Crews take the drone's rescue battery out from below. This part closes the opening and carries the pack.

Datum: the body's centre on the floor's flat underside, x to the right, y forward. The opening runs from x = 12.5 to 57.8 and y = −37 to 37. The body ends at x = 60 and y = ±44. Two M2.5 threads wait above the floor at (28, ±40.5), in brass inserts in the body's sintered PA12 shell. On the left stands the tether's anchor, whose flat side is at x = 11.75. It must not be touched, for it moves under load.

The pack weighs 180 g and rests on a foam pad of 38 x 62 mm, glued to this part. Count on 20 N downward, from a hard landing and the squeezed foam together. It will be opened often, outdoors, by gloved hands. 200 a year.

Everything here is flat, so a laser-cut plate does it: 1.5 mm 6061-T6, 46.2 x 87 mm with 2 mm corners, tumbled so it doesn't cut gloves, and anodised.

The plate carries 20 N between two screws 81 mm apart. Taken at the middle, that is 405 N·mm over 17.3 mm³, or 23 MPa, and it sags 0.25 mm. The foam takes that up.

It laps the floor by 6.5 mm at the front and back, where the screws are, and by 1.2 mm on the right. On the left the anchor leaves no room for a lap. The edge is at x = 12.8, 1 mm from the anchor, and leaves a slit of 0.3 mm along the opening.

The two screw holes are 3.1 mm wide. Holes of 2.7 mm would let the threads' spacing err by only 0.2 mm, but sintering can put it 0.3 mm out, and at 30 K below the workshop's warmth the nylon shrinks 0.2 mm more than the plate, so on some bodies the second screw wouldn't start. At 3.1 mm they allow 0.6 mm, and a plate pushed fully left still clears the anchor by 0.75 mm. With only two screws, a swap stays quick.

The model, in build123d:

```python
"""Battery hatch. In the aircraft's own x and y; z = 0 is the face under the floor."""

from build123d import *

HATCH_T, HATCH_X, HATCH_Y = 1.5, (12.8, 59), 43.5
HATCH_SCREWS = [(28, side * 40.5) for side in (-1, 1)]

with BuildPart() as hatch:
    with BuildSketch():
        with Locations((sum(HATCH_X) / 2, 0)):
            RectangleRounded(HATCH_X[1] - HATCH_X[0], 2 * HATCH_Y, 2)
        with Locations(*HATCH_SCREWS):
            Circle(1.55, mode=Mode.SUBTRACT)  # wide, for the threads' spacing errs with sintering and cold
    extrude(amount=-HATCH_T)

result = hatch.part
```
